In two diagonally opposite corners of a foosball field a ball can stop where no figure reaches it, so a slope must roll it back; 300 slopes are needed a year. From the field's centre, the goal wall is at x = 600 mm and the side wall at y = -340; the goal's edge is at y = -100. The keeper's rod is at x = 525 and its boot reaches y = -116. The backs' rod is at x = 375 and their boots reach y = -311. Swinging boots clear the flat field by 4.5 mm and must keep 3.5 mm over the slope. The field's facing, 1 mm thick, stops at the slope's edge. Along the side wall a strip 35 mm wide, rising 3.5 mm to the wall, runs into it. The ball is 35 mm across.

The ball has to end up at a boot, so I place the slope's two lower edges just inside the boots' reach: at x = 369.5, under the backs' rod, and at y = -109.5, within the keeper's 116 and clear of the goal. That gives a square of 230 mm.

It rises 14 mm to the corner, a fall of 3.5 degrees. Two planes meet in a ridge along the diagonal. One rolls the ball along the side wall to the backs, the other along the goal wall to the keeper. The boots still clear it by about 4 mm.

Both toes are 1 mm thick, flush with the facing, so the ball meets no step. Where the side strip arrives, a triangle of 57.5 x 35 mm is cut away; along that line both surfaces have the same height and form a clean valley. The piece is routed from ABS, and its corners have a 3 mm radius.

CAD program (OpenSCAD, mm):

```openscad
/*
Left corner ramp.

Its origin is the corner where its two toes meet, on its underside: at x = 369.5, y = -109.5 from the field's centre
and 1 mm below the field's surface. The axes point as the field's do.
*/

$fn = 96;

LAMINATE = 1;
// its toes lie within the reach of defence and keeper
RAMP = 230;
RAMP_RISE = 14;
RAMP_R = 3;
// its toe lies under the outer figures' boots
STRIP_W = 35;
STRIP_RISE = 3.5;
STRIP_RUN = RAMP * STRIP_RISE / RAMP_RISE;  // how far a strip runs up the ramp, to the valley between them
hand = -1;

module piece() {
    linear_extrude(LAMINATE + RAMP_RISE)
        difference() {
            translate([RAMP / 2, hand * RAMP / 2])
                offset(r = RAMP_R)
                    offset(delta = -RAMP_R)
                        square(RAMP, center = true);
            corner();
        }
}

// the corner that the side strip's end fills
module corner() {
    polygon([
        [2 * STRIP_RUN, hand * (RAMP + STRIP_W)],
        [-STRIP_RUN, hand * (RAMP - 2 * STRIP_W)],
        [-STRIP_RUN, hand * (RAMP + STRIP_W)],
    ]);
}

// the space above a slope
module above(uphill) {
    linear_extrude(4 * RAMP, center = true)
        polygon([
            [-uphill * RAMP, LAMINATE - RAMP_RISE],
            [uphill * 2 * RAMP, LAMINATE + 2 * RAMP_RISE],
            [-uphill * RAMP, LAMINATE + 2 * RAMP_RISE],
        ]);
}

difference() {
    piece();

    // uphill along x and along y
    rotate([90, 0, 0]) above(1);
    rotate([90, 0, 90]) above(hand);
}
```
